One of our gripper stems is much thicker than the rest, and it needs its own vacuum cup. From the stem's step down: shank 11 mm across, barb 13.5 mm across with a square back at 12 mm, nose narrowing to 10 mm at the tip, 15.2 mm down.

The cup lifts 1.5 kg of sheet straight up. With a factor of 2 that's 29.4 N, at 0.6 bar below atmosphere over roughly 65% of the lip's area. A held sheet must sit at least 14 mm below the step and never touch the tip. Landing error is up to 2 degrees, and the sheet may rise 3 mm at most.

With an air passage this wide, watch thin sheet: it mustn't be drawn in. Sheets are clean, dry and up to 150 °C. Annual quantity is 50,000, and the cup has to stand out from a black range.

The thick stem rules this part. A 10 mm bore stretches 10% on the 11 mm shank, and a 12 mm groove with a square ledge takes the barb. In a 15 mm neck that leaves 1.5 mm of wall outside the groove. At pull-off it carries 28.5 N over 63.6 mm², or 0.45 N/mm², which is low for silicone.

I choose silicone for the hot sheets, in translucent amber, compression moulded so that the groove can be stretched off its pin.

The 30.5 mm lip pulls 28.5 N, a factor of 1.94. That is 3% short, and a pull test must show whether it needs 31 mm.

The skirt is shallow and flattens by only 1.0 mm. That still allows 2.6 degrees before a stud touches. The six studs stand close round the bore and hold thin sheet off the ceiling, but they leave 11 mm open across the bore. There the sheet's own stiffness must keep it out. Reckoned as a round plate resting on its edge, 0.2 mm aluminium bows in by only about 0.07 mm at 0.6 bar. Limp film can be drawn in, so this cup must not be used on it. The cup is 20.5 mm tall, so the tip clears a held sheet by 4.3 mm and the step by 19.5 mm.

CAD program (build123d, mm):

```python
"""Amber cup 30, standing on its rim at z = 0 with its bore along z; the stem's step meets the top of the neck at z = 20.5."""

from typing import NamedTuple
from build123d import *

class Socket(NamedTuple):
    """The bore of a neck, to ISO 3302-1 class M2, and the host's barbed stem that it is pushed onto."""
    bore: float
    shank: float  # across the stem; the bore seals by its stretch on it
    groove: float  # across the groove in the bore that takes the barb
    barb: float  # across the barb, which has a square back and stretches the groove
    grip: float  # top of the neck to the groove's ledge, and the stem's step to the back of its barb
    seat: float  # length of the groove at its full width
    taper: float  # over this length the groove closes to the bore again, as the barb's nose does


SOCKET_10 = Socket(bore=10, shank=11, groove=12, barb=13.5, grip=12, seat=1.2, taper=2)


class Size(NamedTuple):
    lip: float  # across the sealing rim
    neck: float  # across the neck
    socket: Socket
    height: float  # rim to the top of the neck
    skirt: float  # rim to the root of the neck
    shoulder: float  # across the flat top of the skirt; 0 where the skirt springs from the neck
    riser: float  # height of the low step round the shoulder; 0 where the skirt runs right up to it
    root: float  # radius from the neck into the shoulder or skirt
    bead: bool  # a low ridge round the upper neck
    rim: float  # thickness of the lip at its edge
    back: float  # thickness at the neck's root and under the shoulder; from there the skirt only thins
    stud: float  # across a support stud


AMBER_30 = Size(lip=30.5, neck=15, socket=SOCKET_10, height=20.5, skirt=3, shoulder=21, riser=0, root=0.7,
                bead=False, rim=0.6, back=1.7, stud=1.6)
TOP_RADIUS = 0.4  # outer edge of the neck's top
SHOULDER_RADIUS = 0.5  # shoulder into skirt
RISER_BLEND = 1.5  # foot of the shoulder's step into the skirt
LEAD_IN = 0.3  # radius that guides the stem into the bore
BEAD_DROP = 1.6  # top of the neck to the middle of the bead
BEAD_WIDTH = 1.8
BEAD_RISE = 0.2
GROOVE_RADIUS = 0.3  # roots of the groove; the edge of its ledge stays square to hold the barb
MOUTH = 0.3  # radius from the chamber's flat ceiling into the bore
CEILING_BLEND = 1  # ceiling into the cone under the skirt
LAND = 0.3  # flat sealing band under the rim
STUDS = 6  # they grip the sheet, hold it off the ceiling and let air pass between them
STUD_HEIGHT = 0.3  # below the ceiling
STUD_GAP = 0.2  # from the radius of the mouth to a stud
STUD_RADIUS = 0.1  # edge of a stud's end
STUD_ROOT = 0.15  # radius from a stud into the ceiling


def stroke(s):
    """How far the skirt flattens before the studs meet the work."""
    return s.skirt - s.back - STUD_HEIGHT


def stud_circle(s):
    """Radius to the middle of the studs, which stand under the wall of the neck."""
    return s.socket.bore / 2 + MOUTH + STUD_GAP + s.stud / 2


def corner(sketch, r, z):
    """The corner of a half section at radius r and height z."""
    return sketch.vertices().sort_by_distance((r, z, 0))[0]


def half_section(s):
    """Neck with its grooved bore, thick back and tapering skirt, with the radius along x and the height along y."""
    lip, neck, bore, groove = s.lip / 2, s.neck / 2, s.socket.bore / 2, s.socket.groove / 2
    ledge = s.height - s.socket.grip
    seat = ledge - s.socket.seat
    ceiling, hollow = (s.shoulder or s.neck) / 2, s.skirt - s.back
    shoulder = [(s.shoulder / 2, s.skirt)] if s.shoulder else []
    riser = [(s.shoulder / 2 + s.riser, s.skirt - s.riser)] if s.riser else []
    with BuildSketch() as section:
        Polygon((bore, hollow), (ceiling, hollow), (lip - LAND, 0), (lip, 0), (lip, s.rim), *riser, *shoulder,
                (neck, s.skirt), (neck, s.height), (bore, s.height),
                (bore, ledge), (groove, ledge), (groove, seat), (bore, seat - s.socket.taper), align=None)
        fillet(corner(section, neck, s.height), TOP_RADIUS)
        fillet(corner(section, neck, s.skirt), s.root)
        fillet(corner(section, bore, s.height), LEAD_IN)
        fillet([corner(section, groove, z) for z in (ledge, seat)], GROOVE_RADIUS)
        fillet(corner(section, bore, hollow), MOUTH)
        fillet(corner(section, ceiling, hollow), CEILING_BLEND)
        if s.shoulder:
            fillet(corner(section, *shoulder[0]), SHOULDER_RADIUS)
        if s.riser:
            fillet(corner(section, *riser[0]), RISER_BLEND)
        if s.bead:
            middle = s.height - BEAD_DROP
            low, high = (neck, middle - BEAD_WIDTH / 2), (neck, middle + BEAD_WIDTH / 2)
            with BuildLine():
                ThreePointArc(low, (neck + BEAD_RISE, middle), high)
                Line(high, low)
            make_face()
    return section.sketch


s = AMBER_30

with BuildPart() as moulding:
    revolve(Plane.XZ * half_section(s), Axis.Z)

    # Support studs round the bore, their ends in one plane
    with BuildSketch(Plane.XY.offset(stroke(s))):
        with PolarLocations(stud_circle(s), STUDS):
            Circle(s.stud / 2)
    extrude(amount=STUD_HEIGHT)
    stud_ends, stud_roots = moulding.edges(Select.LAST).filter_by(GeomType.CIRCLE).group_by(Axis.Z)
    fillet(stud_roots, STUD_ROOT)
    fillet(stud_ends, STUD_RADIUS)

result = moulding.part
```
